Servo motor shaft, 5,000 a year. Zero is the mounting face; plus runs to the rear.

- Output: 35 h6 from -65, for a 10 x 8 key 50 long with an M3 holding screw, and an M12 end thread. Load: 1,600 N radially at -39, 800 N axially either way, 67 N m.
- Front bearing: 40 bore, from 9 to 27, fixed both ways. A 40 mm lip seal runs between -2.7 and 5.3.
- Rotor core: 44.97 bore, from 44 to 164, with a 14 x 9 x 110 key. A 6 mm ring, bored 44.9, lies against each end. All of these go on from the rear.
- Rear bearing: 30 bore, from 207 to 223, pushed forward by a spring.
- Rear shield: the shaft passes through its hole from 225.5 to 231, 21 across at the narrowest.
- Encoder hub: 1:10 taper, 10 across at 238 and 14 long, drawn on by an M4 screw. It must sit at a fixed angle to the rotor's key.

Core, rings, rear bearing and encoder go on from the rear, the front bearing from the front, so the shaft steps down both ways from one collar, 49 mm across. Its front face at 27 stops the bearing, its rear face at 38 the first ring. From there it falls to 45 for the core, 37, 30 for the rear bearing, 20 and the taper. A circlip groove at 9 holds the front bearing the other way.

C45 turned from bar is amply strong. At the groove, 37.5 across, bending is 1,600 × 48 / 5,180 = 15 MPa, and 67 N m adds 6.5 MPa of shear. The seal's track and the seats are ground between centres, so that they run true to each other. As it comes from the bar, at about 200 HB, the steel is too soft for the track, which needs 45 HRC, or about 420 HB: the lip would wear a groove in it. So the track is induction-hardened to at least 45 HRC from -4 to 6, short of the circlip groove. This is done before grinding, which then takes off any distortion; at least 0.5 mm of hard steel is left under the lip.

The output keyway is 5 deep and open at the end, with an M3 thread in its floor. The rotor's is closed and 5.5 deep. A flat on the taper's tip lies in line with it and clocks the encoder.

CAD program (OpenSCAD, mm):

```openscad
// Shaft.

$fn = 96;
eps = 0.01;

LEAD_IN = 0.5;
BEARING_FIT = 0.012;
KEY_FIT = 0.02;
DRILL_POINT = 140;
PITCH = [[3, 0.5], [4, 0.7], [6, 1], [8, 1.25], [12, 1.75]];
TAP_DRILL = [[3, 2.5], [4, 3.3], [8, 6.8], [12, 10.2]];
FLANGE_T = 18;
FRONT_BEARING = [40, 80, 18, 12, 9];  // 6208
REAR_BEARING = [30, 62, 16, 9.5, 9];  // 6206
FRONT_BEARING_Z = 9;
REAR_BEARING_Z = 207;
WAVE_GAP = 2.5;
CLIP_GROOVE_D = 37.5;  // DIN 471
CLIP_GROOVE_W = 1.85;
FRONT_SHOULDER_Z = FRONT_BEARING_Z + FRONT_BEARING[2];
REAR_FLOOR_Z = REAR_BEARING_Z + REAR_BEARING[2] + WAVE_GAP;
BODY_L = 204;
REAR_Z = FLANGE_T + BODY_L;
REAR_T = 10;
BACK_Z = REAR_Z + REAR_T;
HOOD_SPIGOT_L = 6;
STACK = 120;
STACK_Z = 44;
STACK_END_Z = STACK_Z + STACK;
ROTOR_BORE = 45;
RING_T = 6;
SHAFT_D = 35;
SHAFT_OUT = 65;
SHAFT_PLAY = 0.01;
SHAFT_SHOULDER_Z = -6;
SHAFT_CHAMFER = 1;
END_THREAD = 12;
END_THREAD_L = 25;
END_CENTRE_D = 15;
OUTPUT_KEY = [10, 8, 50];
OUTPUT_KEYWAY_DEPTH = 5;
KEY_SCREW_Z = -27;
KEY_THREAD = 6.5;
ROTOR_KEY = [14, 9, 110];
ROTOR_KEYWAY_DEPTH = 5.5;
COLLAR_D = 49;
NECK_D = 37;
STUB_D = 20;
TAPER_D = 10;  // the encoder's seat
TAPER_L = 14;
TAPER = 1 / 10;
TAPER_THREAD = 10;
TAPER_CENTRE_D = 5.5;
FLAT_Y = 3.5;
FLAT_L = 3;
ENCODER_Z = BACK_Z + HOOD_SPIGOT_L;

// How far a sloping wall moves over that depth.
function lean(depth, angle) = depth * tan(angle);

function drill_depth(size, thread) = thread + 2 * lookup(size, PITCH);

function point_length(d) = d / 2 / tan(DRILL_POINT / 2);

// The room of a blind tapped hole that runs from z = 0 toward -z.
module tapped_hole(size, thread) {
    core = lookup(size, TAP_DRILL);
    depth = drill_depth(size, thread);
    rotate_extrude()
        polygon([[0, eps], [size / 2, eps], [size / 2, -thread], [core / 2, -thread],
                 [core / 2, -depth], [0, -depth - point_length(core)]]);
}

// The room of a centre hole's cone, d across at z = 0 and narrower toward -z; draft is half the cone's angle.
module cored_hole(d, depth, draft) {
    rotate_extrude()
        polygon([[0, eps], [d / 2, eps], [d / 2, 0], [d / 2 - lean(depth, draft), -depth], [0, -depth]]);
}

RING_Z = STACK_Z - RING_T;
CLIP_Z = FRONT_BEARING_Z - CLIP_GROOVE_W;
END_R = (SHAFT_D - SHAFT_PLAY) / 2;
JOURNAL_R = (FRONT_BEARING[0] + BEARING_FIT) / 2;
REAR_JOURNAL_R = (REAR_BEARING[0] + BEARING_FIT) / 2;
SEAT_END_Z = STACK_END_Z + RING_T + 2;
JOURNAL_END_Z = REAR_FLOOR_Z - 1;
SHAFT_END_Z = ENCODER_Z + TAPER_L;
// The seal's track, from -4 to 6, is induction-hardened to at least 45 HRC before grinding, 0.5 deep or more when ground
SHAFT_FRONT = [
    [END_R - SHAFT_CHAMFER, -SHAFT_OUT],
    [END_R, -SHAFT_OUT + SHAFT_CHAMFER],
    [END_R, SHAFT_SHOULDER_Z],
    [JOURNAL_R - LEAD_IN, SHAFT_SHOULDER_Z],
    [JOURNAL_R, SHAFT_SHOULDER_Z + 1.5],
    [JOURNAL_R, FRONT_SHOULDER_Z],
    [COLLAR_D / 2 - LEAD_IN, FRONT_SHOULDER_Z],
    [COLLAR_D / 2, FRONT_SHOULDER_Z + LEAD_IN],
    [COLLAR_D / 2, RING_Z]
];
SHAFT_REAR = [
    [ROTOR_BORE / 2, RING_Z],
    [ROTOR_BORE / 2, SEAT_END_Z - 1.5],
    [ROTOR_BORE / 2 - LEAD_IN, SEAT_END_Z],
    [NECK_D / 2, SEAT_END_Z],
    [NECK_D / 2, REAR_BEARING_Z - LEAD_IN],
    [NECK_D / 2 - LEAD_IN, REAR_BEARING_Z],
    [REAR_JOURNAL_R, REAR_BEARING_Z],
    [REAR_JOURNAL_R, JOURNAL_END_Z - 1],
    [REAR_JOURNAL_R - LEAD_IN, JOURNAL_END_Z],
    [STUB_D / 2, JOURNAL_END_Z],
    [STUB_D / 2, ENCODER_Z - LEAD_IN],
    [STUB_D / 2 - LEAD_IN, ENCODER_Z],
    [TAPER_D / 2, ENCODER_Z],
    [TAPER_D / 2 - TAPER_L * TAPER / 2, SHAFT_END_Z]
];
OUTPUT_KEY_Y = SHAFT_D / 2 - OUTPUT_KEYWAY_DEPTH;
ROTOR_KEY_Y = ROTOR_BORE / 2 - ROTOR_KEYWAY_DEPTH;
ROTOR_KEY_Z = STACK_Z + STACK / 2;

// Stands its children on a keyway's floor: their z points out of the shaft, their y runs along it.
module keyway_floor(y, z) {
    translate([0, y, z]) rotate([-90, 0, 0]) children();
}

module slot(length, width) {
    hull()
        for (side = [-1, 1])
            translate([0, side * (length - width) / 2]) circle(d = width);
}

difference() {
    rotate_extrude()
        polygon(concat([[0, -SHAFT_OUT]], SHAFT_FRONT, SHAFT_REAR, [[0, SHAFT_END_Z]]));

    // Clip groove
    rotate_extrude()
        translate([CLIP_GROOVE_D / 2, CLIP_Z])
            square([COLLAR_D - CLIP_GROOVE_D / 2, CLIP_GROOVE_W]);

    // Keyways and the taper's flat
    keyway_floor(OUTPUT_KEY_Y, -SHAFT_OUT)
        linear_extrude(ROTOR_KEY[1])
            slot(2 * (OUTPUT_KEY[2] + SHAFT_CHAMFER), OUTPUT_KEY[0]);
    keyway_floor(ROTOR_KEY_Y, ROTOR_KEY_Z)
        linear_extrude(ROTOR_KEY[1])
            slot(ROTOR_KEY[2], ROTOR_KEY[0] - KEY_FIT);
    keyway_floor(FLAT_Y, SHAFT_END_Z)
        linear_extrude(ROTOR_KEY[1])
            square([TAPER_D, 2 * FLAT_L], center = true);

    // Key screw
    keyway_floor(OUTPUT_KEY_Y, KEY_SCREW_Z)
        tapped_hole(3, KEY_THREAD);

    // Threaded centre holes
    translate([0, 0, -SHAFT_OUT]) rotate([180, 0, 0]) {
        tapped_hole(END_THREAD, END_THREAD_L);
        cored_hole(END_CENTRE_D, 4, 30);
    }
    translate([0, 0, SHAFT_END_Z]) {
        tapped_hole(4, TAPER_THREAD);
        cored_hole(TAPER_CENTRE_D, 2, 30);
    }
}
```
